A clamp lever swings on this pin inside a steel nose. Datum is the middle of the lever's room, with the pin's axis upright.

The room is 16.3 mm high. Above it is a reamed 8 mm hole and below it a reamed 7 mm hole, both 20.85 mm long and open to the outside. The lever carries two bronze bushes with 8 mm H7 bores, 4 mm long, from 4 to 8 mm above and below the datum.

The pin goes in from above, blind, through both bushes. It must then sit at a definite depth, not turn or creep, and be removable with a punch. The lever swings through 33° half a million times a year and loads the pin with about 900 N. Grease is applied only at assembly. Make 24 a year.

Three diameters follow from the way it goes in.

- **Tip:** 6.98 mm and 10 mm long, with a slender lead-in. It finds its way through the 8 mm bushes and slides into the lower hole.
- **Journal:** 7.95 mm, free to run in the bushes. Its step lands on the lower cheek, and that sets the depth.
- **Head:** 8.02 mm and about 11 mm long, pressed into the upper hole. This alone keeps the pin from turning or creeping. It ends below the nose's surface.

A punch through the open lower hole drives it out again.

Each bush carries about 450 N on 8 × 4 mm, or 14 MPa. With so little grease the journal must be hard and smooth, so the pin is turned from O1 and hardened. Tip, journal and head are then ground in one holding, to keep them in line.

CAD program (CadQuery, mm):

```python
"""Pivot pin."""

import cadquery as cq

EDGE = 0.5  # chamfer on milled and turned edges
PRESS = 0.02  # interference of a ground shank in a reamed hole
JOURNAL_PLAY = 0.05  # taken off the journal's diameter, so that it runs in the lever's bushes
LEVER_ROOM_W = 16.3
PIVOT_D = 8
PIVOT_TIP_D, PIVOT_TIP_L, PIVOT_TIP_PLAY, PIVOT_HEAD_L = 7, 10, 0.02, 12  # the pin's step stops on the nose's lower cheek


def pivot_pin_section():
    """From its tip up: pilot in the lower cheek, journal for the bushes, head that is pressed into the upper cheek."""
    tip, journal, head, cheek = (PIVOT_TIP_D - PIVOT_TIP_PLAY) / 2, (PIVOT_D - JOURNAL_PLAY) / 2, (PIVOT_D + PRESS) / 2, LEVER_ROOM_W / 2
    return [(0, -cheek - PIVOT_TIP_L), (tip - 2 * EDGE, -cheek - PIVOT_TIP_L), (tip, 4 * EDGE - cheek - PIVOT_TIP_L), (tip, -cheek), (journal, -cheek),
            (journal, cheek + EDGE), (head, cheek + 2 * EDGE), (head, cheek + PIVOT_HEAD_L - EDGE), (head - EDGE, cheek + PIVOT_HEAD_L), (0, cheek + PIVOT_HEAD_L)]


result = cq.Workplane("XZ").polyline(pivot_pin_section()).close().revolve(360, (0, 0, 0), (0, 1, 0))
```
